The brow of a toy robot's helmet carries a metallic-looking emblem, and a child's fingernail must not lift it off. The helmet there is an ABS ball of 21.5 mm radius, centred on the head's axis at z 313, with a 1.6 mm wall. A recess in the crest above frames the emblem: it is about 19 mm wide at z 325 to 326 and 12 mm at z 318, and runs from a tip at z 315.2 to two horns at z 331. A 2.5 mm hole points straight back at x 0, z 321.2. The visor's window begins below z 318.6, and the tip may hang over it. 100,000 a year.

The emblem has its own colour, so it is a separate moulding, in copper-coloured ABS that cements to the ABS helmet.

Its back is hollowed to the helmet's ball with 0.03 mm to spare, so cement holds wherever the helmet lies behind it, and no edge stands off there for a fingernail. The tip is the exception. A 2.4 mm peg enters the hole and places the badge while the cement sets. It ends about 1.5 mm deep, inside the wall.

The tip hangs 3.4 mm over the visor's window, about 1.7 mm in front of the pane, and a nail can get behind it. Take 50 N there, a hard pull for a child's nail. The cemented face has about 170 mm² and 1,800 mm⁴, and its middle lies 6.2 mm above the window's edge and 9.6 mm above the tip. The cement at that edge then bears 50 / 170 + 50 x 9.6 x 6.2 / 1,800 = 1.9 MPa, and ABS cemented to ABS holds 5 MPa or more. The tip's root, 12 mm wide and at least 2.1 mm thick, bends with 50 x 3.4 / 8.8 = 19 MPa, and ABS yields at about 40. So the badge stays on, provided that the cement reaches right down to the window's edge.

The front is the meeting of two balls of 25.3 mm radius, set 3 mm to each side. They form a ridge down the middle. The badge is 2.9 mm thick on the ridge just above the triangle, 2.3 mm at the peg, which lies behind the triangle, and about 2 mm at its widest corners, so it fills evenly and has no feather edge. The sides have 1 degree of draft toward the front. A triangle 0.5 mm deep decorates the ridge.

CAD program (CadQuery, mm):

```python
"""Badge. Brow badge: two curved cheeks that meet in a ridge, on a peg."""

import math
import cadquery as cq

DRAFT, RIB_DRAFT = 1.0, 0.6
SKULL_R = 21.5
SKULL_Z = 313
BADGE = [(0, 329.3), (6.8, 331), (9.4, 326.3), (9.4, 324.9), (6.3, 324), (6, 318), (0, 315.2)]
BADGE_PEG_Z = 321.2


def flipped(points):
    return [(-p[0], *p[1:]) for p in points]


def symmetric(points):
    """Half an outline or half a block's corners, completed across the first coordinate."""
    return points + flipped([p for p in points[::-1] if p[0]])


def contour(outline, level, inset):
    """The corners of an outline of (x, z) at y = level, set in by inset."""
    points = [cq.Vector(*p) for p in outline]
    turn = math.copysign(1, sum(a.cross(b).z for a, b in zip(points, points[1:] + points[:1])))
    corners = []
    for k, point in enumerate(points):
        into = (point - points[k - 1]).normalized()
        out = (points[(k + 1) % len(points)] - point).normalized()
        corner = point + cq.Vector(0, 0, 1).cross(into + out) * (turn * inset / (1 + into.dot(out)))
        corners.append(cq.Vector(corner.x, level, corner.y))
    return corners


def slab(outline, start, end, draft=DRAFT, inset=0):
    """An outline extruded along y from start to end; it narrows by the draft, or widens if that is negative."""
    lower = contour(outline, start, inset)
    upper = contour(outline, end, inset + abs(end - start) * math.tan(math.radians(draft)))
    rings = [lower, upper]
    for k in range(len(outline)):
        rings.append([lower[k - 1], lower[k], upper[k], upper[k - 1]])
    faces = [cq.Face.makeFromWires(cq.Wire.makePolygon(ring, close=True)) for ring in rings]
    return cq.Workplane(obj=cq.Solid.makeSolid(cq.Shell.makeShell(faces)))


def ridge(r):
    """Two spheres side by side; what they share has a ridge at x = 0."""
    left, right = (cq.Workplane("YZ", origin=(x, 0.9, SKULL_Z - 0.4)).sphere(r) for x in (-3, 3))
    return left.intersect(right)


skull = cq.Workplane("XY", origin=(0, 0, SKULL_Z)).sphere(SKULL_R + 0.03)

# Recess that follows the ridged face
lean = 7.5 * math.tan(math.radians(RIB_DRAFT))
recess = slab([(-3.3, 322.6), (3.3, 322.6), (0, 319)], -15, -30, -RIB_DRAFT, lean).cut(ridge(24.8))

peg = cq.Workplane("XZ", origin=(0, -21, BADGE_PEG_Z)).circle(2.4 / 2).extrude(-2.6)

badge = (
    slab(symmetric(BADGE), -9, -27)
    .intersect(ridge(25.3))
    .cut(skull)
    .cut(recess)
    .union(peg)
)

result = badge
```
